This slide carries a lathe's swivelling tool slide across the saddle. Datum: the swivel's axis and the saddle's flat deck; "behind" is away from the operator.

- Way: a 55 degree dovetail on the deck, 150 mm wide at its top and 22 high. An 8 mm gib lies on the tailstock side, with screw seats 11 above the deck, 90 in front and 90, 270 and 450 behind.
- Feed nut: its top is 22.5 above the deck, with M10 threads 165 and 195 behind.
- Swivel: underside 57 above the deck, 222 across, spigot 50 x 10. It turns all round together with four M12 T-bolts on 88 radius (throat 14, heads 22 square, 8 high). Its degree scale is read from the front.
- Room: 139 in front to 490 behind.

The cut presses down with 12 kN, up to 195 mm from the axis. Chips, coolant; 120 a year.

The bolts turn with the swivel, so their T-slot is a full circle, turned in the top. It is 23 mm deep. The slide is 45 thick, and in that alone the slot's floor would lie 22 above the deck, breaking into the dovetail groove, whose roof is at 22.5. A round pad 12 high lifts the slot and leaves 11.5 mm of iron.

The bolts enter from below, through a 32 mm hole in the groove's roof, so the slot's upper lips stay whole.

The pad is 220 across. The cut can fall 85 mm outside it; the bolts hold those 1020 N m.

At 615 mm the slide nearly fills its room, with 9 free in front and 5 behind. It is 226 wide.

Four M8 screws set the gib. The nut's screw heads are sunk, and four holes take oil to the deck.

GJL-300 slides well and is stiff. The shape is a block, so I mill it from continuously cast bar, without a pattern, and scrape the underside.

The model, in CadQuery:

```python
"""Cross slide. The origin lies 170 behind the swivel's axis and 80 below the saddle's deck; Y points to the rear, X to the tailstock."""

from math import cos, radians, sin, tan
import cadquery as cq

COMPOUND_Y = -170
CLEAR = {4: 4.5, 5: 5.5, 6: 6.6, 8: 9, 10: 11, 12: 13.5, 16: 17.5, 20: 22}
DOVETAIL = 55


def polar(radius, angle, centre=(0, 0)):
    return centre[0] + radius * cos(radians(angle)), centre[1] + radius * sin(radians(angle))


def grid(us, vs):
    return [(u, v) for u in us for v in vs]


def index_line(d, angle):
    """The section of the line that a scale is read against."""
    return [polar(d / 2 - 0.3, angle), *[polar(aside, angle + 90, polar(d / 2 + 1.7, angle)) for aside in (-1.5, 1.5)]]


def dovetail(half, z0, z1, gib=0):
    """A 55 degree dovetail that is 2 x half wide at its top, with room for a gib on the plus side."""
    neck = half - (z1 - z0) / tan(radians(DOVETAIL))
    return [(-neck, z0), (neck + gib, z0), (half + gib, z1), (-half, z1)]


SADDLE_TOP = 80
CROSS_HALF = 113
CROSS_TOP = 125
CROSS_WAY = (75, SADDLE_TOP, 102)
GIB = 8
CROSS_NUT_SCREWS = grid((0,), (-5, 25))
SWIVEL_D = 222
SWIVEL_PAD = 12
TEE_R = 88
TEE_THROAT = (14.2, 14)
TEE_ROOM = (25, 23)
TEE_ENTRY = 32
CROSS_GIB_SCREWS = grid((-260, -80, 100, 280), (91,))
CROSS_OILERS = grid((-95, 95), (-20, 250))


def slide_groove(way):
    half, z0, z1 = way
    return dovetail(half + 0.03 + 0.5 / tan(radians(DOVETAIL)), z0, z1 + 0.5, GIB + 0.5)


def tee_slot():
    (throat, lip), (room, floor) = TEE_THROAT, TEE_ROOM
    half = [(room / 2, -floor), (room / 2, -lip), (throat / 2, -lip), (throat / 2, 1)]
    return [(TEE_R + u, v) for u, v in half] + [(TEE_R - u, v) for u, v in reversed(half)]


p = (
    cq.Workplane("XY", origin=(0, -300, SADDLE_TOP))
    .box(2 * CROSS_HALF, 615, CROSS_TOP - SADDLE_TOP, centered=(True, False, False))
    .edges("|Y and >Z")
    .fillet(3)
)
p = p.cut(cq.Workplane("XZ", origin=(0, -300, 0)).polyline(slide_groove(CROSS_WAY)).close().extrude(-615))

seat = (0, COMPOUND_Y, CROSS_TOP + SWIVEL_PAD)
p = p.union(cq.Workplane("XY", origin=seat).circle((SWIVEL_D - 2) / 2).extrude(-SWIVEL_PAD - 3))
p = p.cut(cq.Workplane("XZ", origin=seat).polyline(tee_slot()).close().revolve(360, (0, 0), (0, 1)))
p = p.cut(cq.Workplane("XY", origin=seat).circle(50 / 2).extrude(-11))

# the bolts go in from below
p = p.cut(
    cq.Workplane("XY", origin=seat)
    .workplane(offset=-40)
    .center(0, TEE_R)
    .circle(TEE_ENTRY / 2)
    .extrude(40 - TEE_THROAT[1])
)
p = p.cut(
    cq.Workplane("XY", origin=(0, COMPOUND_Y, CROSS_TOP + 2))
    .polyline(index_line(SWIVEL_D - 2, 270))
    .close()
    .extrude(SWIVEL_PAD - 2)
)
p = p.cut(
    cq.Workplane("YZ", origin=(70, 0, 0))
    .pushPoints(CROSS_GIB_SCREWS)
    .circle(8 / 2)
    .extrude(CROSS_HALF - 70)
)

top = cq.Workplane("XY", origin=(0, 0, CROSS_TOP))
p = p.copyWorkplane(top).pushPoints(CROSS_NUT_SCREWS).cboreHole(CLEAR[10], 17, 11)
p = p.copyWorkplane(top).pushPoints(CROSS_OILERS).hole(6)

result = p
```
